Two side frames spread a cloth bag for wet clippings and hang it on a 7.9 mm rod, from which the user lifts it straight up. The rim at its mouth leans on an upright plate, whose rear face is 19 mm behind the rod's axis; the rim's foot is 122 mm below that axis. Measured back and up from the rod's axis, the cloth's outer line runs through (19, −142), (248, −78), (374, 210), (212, 210) and (19, 12) mm, with cloth 1 mm thick and inside corners of 12.5 mm. Cross wires, a sheet rim at the mouth and a straight brace from just above the rod to the lower rear corner are welded on later; each frame takes half of 5 kg, centred 192 mm behind the rod. Everything gets wet daily, and 400 frames are needed a year.

The frame follows one closed-looking line in a plane, so a single wire can be both the bag's side and its hook. I bend it from 5 mm S235 and zinc plate it once the frame is welded.

From its free end at the mouth the wire runs down, along the floor, up the back and over the top, then forward across the rod and down in front of it. The hook ends 12 mm below the rod's axis: it can't slip off backward, yet lifts free after a short rise.

All bag corners bend to 10 mm on the wire's centre line, which matches the cloth's 12.5 mm outside the wire.

Half the load gives 24.5 N × 192 mm = 4.7 N·m about the rod, so the rim's foot presses on the plate with 4.7 N·m / 122 mm = 39 N, and the hook pulls as hard on the rod. Without the brace these forces go round over the top. The upper rear bend, 360 mm behind the rod and 205 mm above it, then sees 24.5 N × 360 mm + 39 N × 205 mm = 16.8 N·m. On bare 5 mm wire that would be 1370 MPa, far too much for S235, so the welded brace has to carry it.

The part in CadQuery (millimetres):

```python
"""Bag hoop. It lies in the XY plane, x back and y up, with the rod's axis at (208, 150)."""

from math import tan
import cadquery as cq

GAUGE_18 = 1.21
GAUGE_14 = 1.9
DECK_END = 224.7
TAIL_Y = DECK_END + 0.3
TAIL_BOLT_Y = 208
ROD_D = 7.938
ROD_Z = 150
CLOTH = 1
BAG_R = 12.5
WIRE_D = 5
MOUTH_Y = TAIL_Y + GAUGE_14
MOUTH_FOOT = 28
MOUTH_HEAD = 161
BAG_Y = MOUTH_Y + GAUGE_18 - CLOTH
BAG = [(BAG_Y, MOUTH_FOOT), (BAG_Y, 8), (456, 72), (582, 360), (420, 360), (BAG_Y, MOUTH_HEAD + CLOTH)]  # x, y of the cloth's outer line


def direction(p, q):
    """The unit vector from p to q."""
    return cq.Vector(q[0] - p[0], q[1] - p[1], 0).normalized()


def shifted(a, b, c, by):
    """The corner b of the path a, b, c, moved to the left."""
    u, v = (direction(p, q) for p, q in ((a, b) if a else (b, c), (b, c) if c else (a, b)))
    step = cq.Vector(-u.y - v.y, u.x + v.x, 0) * (by / (1 + u.dot(v)))
    return (b[0] + step.x, b[1] + step.y)


def beside(path, by):
    """An open path, moved to its left."""
    return [shifted(a, b, c, by) for a, b, c in zip([None, *path], path, [*path[1:], None])]


HOOK_R = (ROD_D + WIRE_D) / 2
HOOP_R = BAG_R - WIRE_D / 2
HOOP_CORNERS = beside(BAG, CLOTH + WIRE_D / 2)


def hoop_path():
    """Corners of the wire's centre line, from the bag's mouth round to the hook."""
    mouth, *corners, end = HOOP_CORNERS
    top, crown = corners[-1], ROD_Z + HOOK_R
    neck = end[0] + (crown - end[1]) * (top[0] - end[0]) / (top[1] - end[1])
    hook = TAIL_BOLT_Y - HOOK_R - 0.5
    return [(mouth[0], crown - WIRE_D), *[(*p, HOOP_R) for p in corners], (neck, crown, HOOP_R), (hook, crown, HOOK_R + 0.5), (hook, ROD_Z - 12)]


points = hoop_path()
path = cq.Workplane("XY").moveTo(*points[0])
for a, b, c in zip(points, points[1:], points[2:]):
    x, y, radius = b
    u, v = direction(a, b), direction(b, c)
    setback = radius * tan(u.getAngle(v) / 2)
    path = path.lineTo(x - u.x * setback, y - u.y * setback).tangentArcPoint(
        (x + v.x * setback, y + v.y * setback), relative=False
    )
path = path.lineTo(*points[-1]).wire()

result = (
    cq.Workplane(cq.Plane(origin=(*points[0], 0), xDir=(1, 0, 0), normal=(0, -1, 0)))
    .circle(WIRE_D / 2)
    .sweep(path)
)
```
